At two opposite corners of a ward robot's welded steel frame, a piece must carry a swivel caster and hold the lower edge of the body's skirt. Take the caster's axis at the underside of the frame's rail as datum, with x forward, y left and z up: the rail is a 25 mm square tube along y, centred at x = -27 and ending at y = 2, and the caster has an M10 x 16 stem with a lock nut 11.4 mm high. The 2 mm skirt slopes down and outward at 48.8 degrees to the horizontal in front and 47.2 degrees at the side, and takes an M6 screw from outside at (55, 10, -26) and at (-2, 57, -26) on its outer face. The caster pushes up with 280 N at worst, 25 mm off its axis; floors are mopped daily, and 24 pieces are needed a year.

One piece has to join a rail, a caster and two sloping skirt faces, so I cut it from S235 sheet, bend two legs down to the skirt's angles and weld it under the rail. Steel welds straight to the frame. Bare, it would rust over mopped floors, so it is painted together with the frame after welding, with the nuts' threads plugged.

The stem sets the thickness. With 4 mm of plate, the 11.4 mm nut ends 0.6 mm short of the stem's tip; 5 mm would leave the nut's locking ring partly empty. For strength I count only the 52 mm that lies under the rail: 280 N x 39.5 mm gives 11 N m and 80 MPa, against a yield of 235 MPa.

The flat part is about 85 x 77 mm, with a 10.5 mm hole for the stem. Each bend is only 44 mm wide, so that the two don't meet at the corner. Below its bend each leg widens toward the corner, by 17 mm in front and 11 mm at the side, which puts metal round the screws. Holes of 8.7 mm take M6 clinch nuts, as nobody can hold a nut behind the closed skirt.

The model, in build123d:

```python
"""Corner plate A."""

import math
from functools import cache
from build123d import *

SIDES = (1, -1)
CLEAR = {2.5: 2.9, 3: 3.4, 4: 4.5, 5: 5.5, 6: 6.6, 8: 9, 10: 10.5}  # clearance holes by thread
CLINCH = {4: (5.4, 7.9, 2), 5: (6.4, 8.7, 2), 6: (8.7, 11, 4)}  # self-clinching nuts by thread: hole, body, height
SKIRT_X, SKIRT_Y, SKIRT_Z = 300, 315, 35  # half sizes at the lower edge
SKIRT_TOP_X, SKIRT_TOP_Y, SKIRT_TOP_Z = 108, 112, 254
SKIRT_T = 2
LOWER_SCREW_Z = 78
LOWER_SCREWS = (228, 205)  # from the middle of an end face, of a side face
CASTER_X = 207
CASTER_Y = 218
CASTER_H = 100
CASTER_STEM = (10, 16)
CORNER_T, CORNER_INNER_X, CORNER_INNER_Y, CORNER_LEG, CORNER_LEGS_AT = 4, 148, 168, 43, (189, 203)
CROSS_Z = CASTER_H + CORNER_T
UP, DOWN = (0, 0, 1), (0, 0, -1)
BELOW = (Align.CENTER, Align.CENTER, Align.MAX)


def sin(degrees):
    return math.sin(math.radians(degrees))


def cos(degrees):
    return math.cos(math.radians(degrees))


def tan(degrees):
    return math.tan(math.radians(degrees))


def polar(r, angle, z=0):
    return Vector(r * cos(angle), r * sin(angle), z)


def outline(plane, points, r=0):
    with BuildSketch(plane) as sketch:
        Polygon(*points, align=None)
        if r:
            fillet(sketch.vertices(), r)
    return sketch.sketch


def holes(places, d, depth):
    """Flat-ended holes that go down from each place."""
    with Locations(*places):
        Cylinder(d / 2, depth, align=BELOW, mode=Mode.SUBTRACT)


def flange(root, out, up, half, angle, t, r, leg):
    """Bends a leg away from the face `up` of a plate; root is the middle of that face's edge, and the leg's outline is (along the bend, away from it)."""
    root, out, up = Vector(root), Vector(out), Vector(up)
    along, centre = up.cross(out), root - up * (r + t)
    revolve(outline(Plane(root, along, out), [(-half, 0), (half, 0), (half, t * out.cross(along).dot(-up)), (-half, t * out.cross(along).dot(-up))]), Axis(centre, along), angle)
    normal = up * cos(angle) + out * sin(angle)
    extrude(outline(Plane(centre + normal * (r + t), -along, normal), leg), t, dir=-normal)


def skirt_face(k):
    """The outer face of the skirt, from the middle of its lower edge: 0 front, 1 left, 2 rear, 3 right."""
    low, high = (SKIRT_Y, SKIRT_TOP_Y) if k % 2 else (SKIRT_X, SKIRT_TOP_X)
    return Plane(polar(low, 90 * k, SKIRT_Z), polar(1, 90 * k + 90), polar(SKIRT_TOP_Z - SKIRT_Z, 90 * k, low - high))


def on_skirt(k, across, z):
    face = skirt_face(k)
    return Location(face) * Pos(across, (z - SKIRT_Z) / face.y_dir.Z)


def skirt_slope(k):
    return skirt_face(k).z_dir.get_angle(Vector(UP))


def under_skirt(k, z, t):
    """How far from the centre a plate with its top at z starts to bend, for its leg to lie against the skirt."""
    slope = skirt_slope(k)
    return (SKIRT_Y if k % 2 else SKIRT_X) - (z - SKIRT_Z) / tan(slope) - SKIRT_T / sin(slope) - 2 * t * tan(slope / 2)


LOWER_SKIRT_HOLES = [on_skirt(k, s * LOWER_SCREWS[k % 2], LOWER_SCREW_Z) for k in range(4) for s in SIDES]
CORNER = Pos(CASTER_X, CASTER_Y, CROSS_Z)  # the front left caster's axis, on top of its plate


@cache
def make_corner_plate_a():
    """Front left and rear right: it carries a caster, and its two legs take the skirt's lower screws."""
    x0, y0 = CORNER_INNER_X - CASTER_X, CORNER_INNER_Y - CASTER_Y
    x1, y1 = under_skirt(0, CROSS_Z, CORNER_T) - CASTER_X, under_skirt(1, CROSS_Z, CORNER_T) - CASTER_Y
    half, wing = 22, 17
    with BuildPart() as plate:
        extrude(outline(Plane.XY, [(x0, y0), (x1, y0), (x1, y1 - 10), (x1 - 10, y1), (x0, y1)]), CORNER_T, dir=DOWN)
        flange((x1, CORNER_LEGS_AT[1] - CASTER_Y, 0), (1, 0, 0), UP, half, skirt_slope(0), CORNER_T, CORNER_T, [(-half, 0), (half, 0), (half, CORNER_LEG), (-half - wing, CORNER_LEG), (-half - wing, 28)])
        flange((CORNER_LEGS_AT[0] - CASTER_X, y1, 0), (0, 1, 0), UP, half, skirt_slope(1), CORNER_T, CORNER_T, [(-half, 0), (half, 0), (half + wing - 6, 28), (half + wing - 6, CORNER_LEG), (-half, CORNER_LEG)])
        holes([Pos()], CLEAR[CASTER_STEM[0]], CORNER_T)
        holes([CORNER.inverse() * p for p in (LOWER_SKIRT_HOLES[0], LOWER_SKIRT_HOLES[3])], CLINCH[6][0], SKIRT_T + CORNER_T + 1)
    return plate.part


result = make_corner_plate_a()
```
